- Holds the video antenna at the tail of a quadcopter, and keeps the radio receiver's aerial clear of the frame.
- Datum: floor plate's upper face, midway between two pillars. The pillars are 5 mm thick, 35 mm tall and 9.7 mm to each side.
- It must go on and off by hand while the deck above is off, without tools.
- Antenna socket: 1/4-36 thread, 8 mm hexagon behind the panel. The antenna, 63 mm long with its tip 67 mm from the panel, should lean back 25 degrees. Its 1.3 mm cable comes from the front, between the pillars.
- Receiver aerial: 1.1 mm thick, to run out rearward on the left. Some receivers have two aerial wires, which should spread in a V.
- Battery leads cross 26 mm above the floor plate.
- Load: under 20 g in all, so 2 N at 10 g, plus knocks on the antenna.
- 2,000 a year, at low cost.

Two sleeves, a sloping face and a V of prongs make a shape that would need a costly mould, so at 2,000 a year I print it in PETG, standing on its foot.

The sleeves are 22 mm high. For the lowest 7 mm their bore is 5.5 mm, which finds the pillars easily; above that it narrows to 4.9 mm and grips. A 0.8 mm slit lets each sleeve spring open, so a hand can slide it on.

Between them a nose carries the socket on a face tilted 25 degrees. The hole is 6.6 mm in a 2.4 mm wall, with a hexagonal pocket behind that stops the socket from turning. The nose's underside rises at 45 degrees and prints without support. Its top stays below 26 mm, under the battery leads. An opening at the front lets the cable through.

The prongs spread 27 degrees each way, with a 3.6 mm cross hole near each end. A groove under the left one takes the single aerial.

CAD program (FreeCAD, mm):

```python
"""Antenna holder. Origin on the bottom plate, between the rear standoffs."""

import math
import FreeCAD as App
import Part
from FreeCAD import Vector

ARM_Z = 7  # the floor plate's upper face, in the whole craft's coordinates
STANDOFF_D = 5
REAR_POST = (68, 9.7)
GUARD_PLAY = 0.25
HOLDER_H, HOLDER_SLEEVE_D, HOLDER_GRIP = 22, 8.6, 0.1
GRIP_Z, SLIT_Z, SLIT_W = 8, 6, 0.8
AERIAL_D = 1.1  # the receiver's aerial lies in a groove under the left prong
PRONG_ANGLE, PRONG_W, PRONG_H, PRONG_HOLE = 27, 5.6, 7.6, (26, 3.6)  # V for a receiver's dipole
ANTENNA_X, ANTENNA_Z, ANTENNA_LEAN = 81, 26.7, 25
SMA_HOLE = 6.6
SMA_HEX = 8
SMA_WALL = 2.4


def outline(corners):
    """A face through corners (x, y, radius), each rounded by its radius."""
    points, ends, edges = [Vector(c[0], c[1], 0) for c in corners], [], []
    for k, (point, corner) in enumerate(zip(points, corners)):
        radius = corner[2] if len(corner) > 2 else 0
        back, on = (points[k - 1] - point).normalize(), (points[(k + 1) % len(points)] - point).normalize()
        half = back.getAngle(on) / 2
        middle = point + (back + on).normalize() * (radius * (1 / math.sin(half) - 1))
        ends.append((point + back * (radius / math.tan(half)), middle, point + on * (radius / math.tan(half))))
    for k in range(len(points)):
        assert (ends[k][0] - ends[k - 1][2]).dot(points[k] - points[k - 1]) > 0, f"radii too large at {corners[k]}"
        edges.append(Part.LineSegment(ends[k - 1][2], ends[k][0]).toShape())
        if len(corners[k]) > 2:
            edges.append(Part.Arc(*ends[k]).toShape())
    return Part.Face(Part.Wire(edges))


def upright(corners):
    """An outline in the XZ plane, through corners (x, z, radius)."""
    return outline(corners).rotated(Vector(0, 0, 0), Vector(1, 0, 0), 90)


def slab(corners, reach):
    """An upright outline, extruded by reach to both sides."""
    return upright(corners).translated(Vector(0, -reach, 0)).extrude(Vector(0, 2 * reach, 0))


def flipped(corners, x=1, y=1):
    return [(x * c[0], y * c[1], *c[2:]) for c in corners]


def both_sides(half):
    """Corners of one side, front to rear, followed by their mirror images."""
    return half + flipped([c for c in half[::-1] if c[1]], y=-1)


def pairs(*posts):
    return [Vector(x, side * y, 0) for x, y in posts for side in (1, -1)]


def hexagon_r(flats):
    return flats / math.sqrt(3)


def turned_part(profile):
    """A solid of revolution about z through corners (radius, z), or (radius, z, rounding)."""
    return upright(profile).revolve(Vector(0, 0, 0), Vector(0, 0, 1), 360)


y = REAR_POST[1]
face = App.Placement(Vector(ANTENNA_X - REAR_POST[0], 0, ANTENNA_Z - ARM_Z), App.Rotation(Vector(0, 1, 0), ANTENNA_LEAN))
hole_x, hole_d = PRONG_HOLE

prong = Part.makeBox(40, PRONG_W, PRONG_H, Vector(0, -PRONG_W / 2, 0))
prong = prong.makeChamfer(0.8, [e for e in prong.Edges if e.CenterOfMass.z > PRONG_H - 0.01])
shape = slab([(-5, 0), (hole_x + 1.2, 0), (hole_x + PRONG_H / 2, 2.4, 2.5), (hole_x + PRONG_H / 2, PRONG_H + 0.1, 3.7), (-5, PRONG_H + 0.1)], 40)
shape = shape.cut(Part.makeCylinder(hole_d / 2, 80, Vector(hole_x, -40, PRONG_H / 2), Vector(0, 1, 0)))
prongs = []
for side in (1, -1):
    turned = prong.rotated(Vector(0, 0, 0), Vector(0, 0, 1), side * PRONG_ANGLE)
    prongs.append(turned.translated(Vector(0, side * y, 0)).common(shape))

# the nose that carries the socket
nose = outline(both_sides([(0.5, y), (8, 7.4, 10), (19.6, 6.5, 6.6)])).extrude(Vector(0, 0, HOLDER_H + 5))
above = Part.makeBox(80, 80, 40, Vector(-40, -40, 0))
nose = nose.cut(above.transformed(face.toMatrix()))
below = Part.makeBox(80, 80, 40, Vector(-40, -40, -40))
slope = App.Placement(Vector(9.5, 0, 0), App.Rotation(Vector(0, 1, 0), -45))
nose = nose.cut(below.transformed(slope.toMatrix()))

sleeves = [Part.makeCylinder(HOLDER_SLEEVE_D / 2, HOLDER_H, post) for post in pairs((0, y))]
# the foot between the sleeves
foot = slab([(-5.5, 0), (1, 0), (1, 5.5), (-2, 5.5), (-5.5, 2)], y + 1)
holder = nose.multiFuse(sleeves + [foot] + prongs).removeSplitter()

loose, tight = STANDOFF_D / 2 + GUARD_PLAY, (STANDOFF_D - HOLDER_GRIP) / 2
bore = turned_part([(0, 0), (loose + 0.3, 0), (loose, 0.3), (loose, GRIP_Z - 1), (tight, GRIP_Z), (tight, HOLDER_H), (0, HOLDER_H)])
for post in pairs((0, y)):
    holder = holder.cut(bore.translated(post))
holder = holder.cut(Part.makeBox(SLIT_W, 2 * y, HOLDER_H, Vector(-SLIT_W, -y, SLIT_Z)))
for post in pairs((0, y)):
    holder = holder.cut(Part.makeCylinder(HOLDER_SLEEVE_D / 2 - 0.8, 5, post + Vector(0, 0, HOLDER_H)))

socket = Part.makeCylinder(SMA_HOLE / 2, SMA_WALL, Vector(0, 0, -SMA_WALL))
holder = holder.cut(socket.transformed(face.toMatrix()))
# keeps the socket from turning
r = hexagon_r(SMA_HEX + 0.3)
corners = [Vector(r * math.cos(math.radians(60 * k)), r * math.sin(math.radians(60 * k)), -SMA_WALL) for k in range(6)]
hexagon = Part.Face(Part.makePolygon(corners + corners[:1])).extrude(Vector(0, 0, -30))
holder = holder.cut(hexagon.transformed(face.toMatrix()))

# way for the pigtail
corners = [Vector(-2, *c) for c in [(-3, 5.5), (3, 5.5), (3, 12), (0, 15), (-3, 12)]]
holder = holder.cut(Part.Face(Part.makePolygon(corners + corners[:1])).extrude(Vector(9, 0, 0)))

groove = Part.makeBox(40, AERIAL_D, AERIAL_D + 0.1, Vector(HOLDER_SLEEVE_D / 2 + 1, -AERIAL_D / 2, 0))
groove = groove.rotated(Vector(0, 0, 0), Vector(0, 0, 1), -PRONG_ANGLE).translated(Vector(0, -y, 0))
holder = holder.cut(groove)

result = holder.removeSplitter()
Part.show(result)
```
